- A boom carrier has two upright cheeks, 500 mm apart inside. A 160 mm stud sticks out of each, and a link pulls on its overhang. This part braces the cheeks against each other, just above the studs.
- Datum: the common axis of the studs.
- The studs are fitted from between the cheeks, so their full diameter must stay free along the axis.
- A curved hood covers the space; its inner face has a radius of 165 mm about the same axis.
- A second, wider brace sits about 300 mm lower.
- Load: up to about 1,100 kN of push or pull between the cheeks, plus some bending in its own plane.
- Quantity: 6 a year.

The space is a crescent between stud and hood, and I fill it. The underside sits 82 mm above the axis, 2 mm clear of a stud on its way in. With 40 mm of thickness the top is at 122 mm. A width of 216 mm puts the upper corners at √(108² + 122²) = 163 mm, just inside the hood's 165.

That gives 216 × 40 = 8,640 mm², so 1,100 kN makes 127 MPa. S355 keeps a good reserve for the bending in plane, most of which goes to the wider brace below.

The length is the full 500 mm between the cheeks, so the plate also sets their distance while it is welded in. A plain rectangle cut from plate does all this, except for its welds; holes would only weaken it.

Square ends wouldn't be enough. Each end weld must carry the full 1,100 kN, but a fillet has only 2 mm of room over the stud, and about as little at the upper corners under the hood. So both ends have a 45° bevel 18 mm deep along their top and bottom edges. That leaves a 4 mm land, which still sets the 500 mm. The ends are then welded through the whole thickness, with the root gouged out, before the hood goes on, and the welds are ground flush above the studs and at the upper corners, where the hood needs the room.

CAD program (CadQuery, mm):

```python
"""Stud tie. With the wider brace below, it takes the bending of the overhung link studs across the cheeks.
z = 0 is its underside, 82 mm above the studs' axis; y runs from cheek to cheek."""

import cadquery as cq

HOUSING_Y = 250
STUD_TIE_L = 216
STUD_TIE_T = 40
STUD_TIE_BEVEL = 18  # leaves a 4 mm land

tie = (
    cq.Workplane("XY")
    .box(STUD_TIE_L, 2 * HOUSING_Y, STUD_TIE_T, centered=(True, True, False))
    # the edges along x are those of the two ends, bevelled for welds through the whole thickness
    .edges("|X")
    .chamfer(STUD_TIE_BEVEL)
)

result = tie
```
